The jug of a stovetop espresso maker screws onto its boiler. This piece, inside the jug's foot, makes that connection. Heights are from the jug's underside.

- Boiler neck: right-hand round thread, 4 mm pitch, 70 mm at the root and 72.2 mm at the crest, from 6 to 18 mm. Its rim is at 20 mm.
- A seal ring, 57 x 73 mm and 4 mm thick, must be squeezed 10 to 15% on that rim, and must stay in the jug when the pot is opened.
- A filter plate, 66 mm across and 0.7 mm thick, is held centred between ring and jug floor.
- The floor's flat underside is at 24.2 mm. Once this piece is in place, the jug's wall is rolled in under it at the bottom, to 39.8 mm radius, its upper face at 0.6 mm. Both are 304 and can be welded to.
- Upward pull 1,060 N at 3 bar.
- 200,000 a year, at low cost.

A turned ring would carry the thread, but it costs more metal and machining than a pressing. This is 0.7 mm 304 sheet, drawn, pierced and thread-rolled.

The bore is 72.6 mm and the thread stands 1.1 mm inward, so it clears the neck by 0.2 mm and overlaps its thread by 0.9 mm. With about two turns at full depth, 1,060 N spreads over some 400 mm², or 2.7 MPa.

The seat for the ring is at 23.5 mm: rim height plus 4 mm, less 0.5 mm of squeeze, which is 12.5%. The 73 mm ring is tight in the bore, and the thread below it keeps it from dropping out.

A 66.6 mm hole in the top centres the filter. The sheet is as thick as the plate, so both lie flush under the floor. At the bottom a flange spreads to 41.5 mm radius and overlaps the jug's turned-in edge for the weld.

The part in FreeCAD (millimetres):

```python
"""Socket. The hole in its top centres the upper filter."""

import math
import FreeCAD as App
import Part
from FreeCAD import Vector

RIM_Z = 80
PITCH, THREAD_DEPTH, TURNS, THREAD_Z = 4, 1.1, 3, 66
FLANK_LAG = -20  # degrees of play that the gasket's push takes up
JOINT_Z = 60
COLLECTOR_T = 0.6
SOCKET_T, SOCKET_R, SOCKET_FILLET, SOCKET_FOOT_R = 0.7, 36.3, 1.2, 41.5
GASKET_T = 4
SQUEEZE = 0.5
SEAT_Z = RIM_Z + GASKET_T - SQUEEZE
SOCKET_H = SEAT_Z - JOINT_Z
UPPER_D = 66
NEST_D = UPPER_D + 0.6


def roll_thread(shell, r, t, depth, z, lag=0):
    """The shell with the round thread rolled out of its wall, r to r + t (into it if depth is negative); both ends run out."""
    steps = 8
    size = 4 * r
    corner = Vector(-size / 2, -size / 2, 0)
    top = z + TURNS * PITCH
    below = shell.common(Part.makeBox(size, size, z, corner))
    above = shell.cut(Part.makeBox(size, size, top, corner))
    faces = [f for f in below.Faces if f.CenterOfMass.z < z - 1e-4]
    faces += [f for f in above.Faces if f.CenterOfMass.z > top + 1e-4]
    for radius in (r, r + t):
        rings = []
        for i in range(TURNS * steps + 1):
            swell = depth / 2 * math.sin(math.radians(90 * min(1, i / 4, (TURNS * steps - i) / 4))) ** 2
            angle = math.radians(360 * i / steps + lag)
            centre = Vector(abs(swell) * math.cos(angle), abs(swell) * math.sin(angle), z + PITCH * i / steps)
            rings.append(Part.Wire(Part.makeCircle(radius + swell, centre, Vector(0, 0, 1))))
        faces += Part.makeLoft(rings, False, False, False, 8).Faces
    skin = Part.makeCompound(faces)
    skin.sewShape()
    return Part.makeSolid(skin)


def arc(start, end, centre):
    """The short arc from start to end."""
    radius = start.distanceToPoint(centre)
    middle = centre + ((start + end) * 0.5 - centre).normalize() * radius
    return Part.Arc(start, middle, end).toShape()


rolled = True

outer_fillet = SOCKET_FILLET + SOCKET_T

top_centre = Vector(SOCKET_R - SOCKET_FILLET, 0, SOCKET_H - SOCKET_FILLET)
foot_centre = Vector(SOCKET_R + outer_fillet, 0, COLLECTOR_T + outer_fillet)

# inner side, from the nest down to the foot
inner = [
    Vector(NEST_D / 2, 0, SOCKET_H),
    Vector(SOCKET_R - SOCKET_FILLET, 0, SOCKET_H),
    Vector(SOCKET_R, 0, SOCKET_H - SOCKET_FILLET),
    Vector(SOCKET_R, 0, COLLECTOR_T + outer_fillet),
    Vector(SOCKET_R + outer_fillet, 0, COLLECTOR_T),
    Vector(SOCKET_FOOT_R, 0, COLLECTOR_T),
]
# outer side, back up
outer = [
    Vector(SOCKET_FOOT_R, 0, COLLECTOR_T + SOCKET_T),
    Vector(SOCKET_R + outer_fillet, 0, COLLECTOR_T + SOCKET_T),
    Vector(SOCKET_R + SOCKET_T, 0, COLLECTOR_T + outer_fillet),
    Vector(SOCKET_R + SOCKET_T, 0, SOCKET_H - SOCKET_FILLET),
    Vector(SOCKET_R - SOCKET_FILLET, 0, SOCKET_H + SOCKET_T),
    Vector(NEST_D / 2, 0, SOCKET_H + SOCKET_T),
]

profile = Part.Wire([
    Part.makeLine(inner[0], inner[1]),
    arc(inner[1], inner[2], top_centre),
    Part.makeLine(inner[2], inner[3]),
    arc(inner[3], inner[4], foot_centre),
    Part.makeLine(inner[4], inner[5]),
    Part.makeLine(inner[5], outer[0]),
    Part.makeLine(outer[0], outer[1]),
    arc(outer[1], outer[2], foot_centre),
    Part.makeLine(outer[2], outer[3]),
    arc(outer[3], outer[4], top_centre),
    Part.makeLine(outer[4], outer[5]),
    Part.makeLine(outer[5], inner[0]),
])
socket = Part.Face(profile).revolve(Vector(0, 0, 0), Vector(0, 0, 1), 360)

result = roll_thread(socket, SOCKET_R, SOCKET_T, -THREAD_DEPTH, THREAD_Z - JOINT_Z, FLANK_LAG) if rolled else socket
Part.show(result)
```
